The head of a person lift hangs on two pivots, and the same shaft is wanted for both. Distances are from the shaft's middle, alike on both sides.

- The head's two cheeks, from 11.3 to 21.3 mm, have reamed 15 mm holes.
- At one pivot a link turns on 15 mm dry bushes between the cheeks, which bear from 2 to 10 mm. At the other, two links turn on such bushes outside them. These links lie from 23.6 to 35.6 mm, and their bushes bear from 23.6 to 31.6 mm.
- A cap closes each end, its inner face at 36.2 mm. It has a recess 15.1 mm wide and 2 mm deep, and must seat on the shaft's end.
- M8 screws hold the caps and reach 12 mm beyond the recess's floor.
- Load: 3,800 N across the shaft, from the links to the cheeks.
- Indoors, no grease. Four a year.

The bushes and cheeks set the diameter: 14.96 mm, which slides through 15 mm holes. I turn it from stainless 303, which cuts freely and doesn't rust under dry bushes.

With the link in the middle, each half carries 1,900 N at a lever of about 10 mm. That is 20 N m on 329 mm³, or 60 MPa. The outer links give nearly the same.

The length is 76.4 mm, so each end enters its cap's 2 mm recess and the screw clamps cap against shaft, not against the moving links. Each end is tapped M8, 16 mm deep, for the screw's 12 mm. The tapped holes stop short of the middle, where the inner link bends the shaft. Both ends have 0.5 mm lead-ins to pass the bushes unharmed.

CAD program (CadQuery, mm):

```python
"""Head shaft."""

import math
import cadquery as cq


def tan(degrees):
    return math.tan(math.radians(degrees))


LEAD_IN = 0.5
PLAY = 0.3  # end float at each bush flange
PITCH = {3: 0.5, 4: 0.7, 5: 0.8, 6: 1, 8: 1.25, 10: 1.5, 12: 1.75}
CAP_PILOT = 2
SHAFT_D = 15
SHAFT_PLAY = 0.04
BUSH_FLANGE = 1
FRONT_LINK_T = 20
REAR_LINK_T = 12
HEAD_IN = FRONT_LINK_T / 2 + BUSH_FLANGE + PLAY
HEAD_OUT = HEAD_IN + 10
SHIM_T = 1
REAR_LINK_IN = HEAD_OUT + PLAY + BUSH_FLANGE + SHIM_T
REAR_LINK_OUT = REAR_LINK_IN + REAR_LINK_T
HEAD_SHAFT_HALF = REAR_LINK_OUT + 0.6


def drilled_depth(size, depth):
    return depth + 3 * PITCH[size]


def blind_thread(size, depth):
    """A tapped hole down from z = 0, with the drilled end below its thread."""
    core, floor = (size - PITCH[size]) / 2, -drilled_depth(size, depth)
    return (
        cq.Workplane("XZ")
        .polyline([(0, 0), (size / 2, 0), (size / 2, -depth), (core, -depth), (core, floor), (0, floor - core / tan(59))])
        .close()
        .revolve(360, (0, 0, 0), (0, 1, 0))
    )


SHAFT_THREAD_L = 16
end = HEAD_SHAFT_HALF + CAP_PILOT

thread = blind_thread(8, SHAFT_THREAD_L).translate((0, 0, end))

shaft = (
    cq.Workplane("XY")
    .cylinder(2 * end, (SHAFT_D - SHAFT_PLAY) / 2)
    .faces("|Z")
    .edges()
    .chamfer(LEAD_IN)
    .cut(thread)
    .cut(thread.mirror("XY"))
)

result = shaft
```
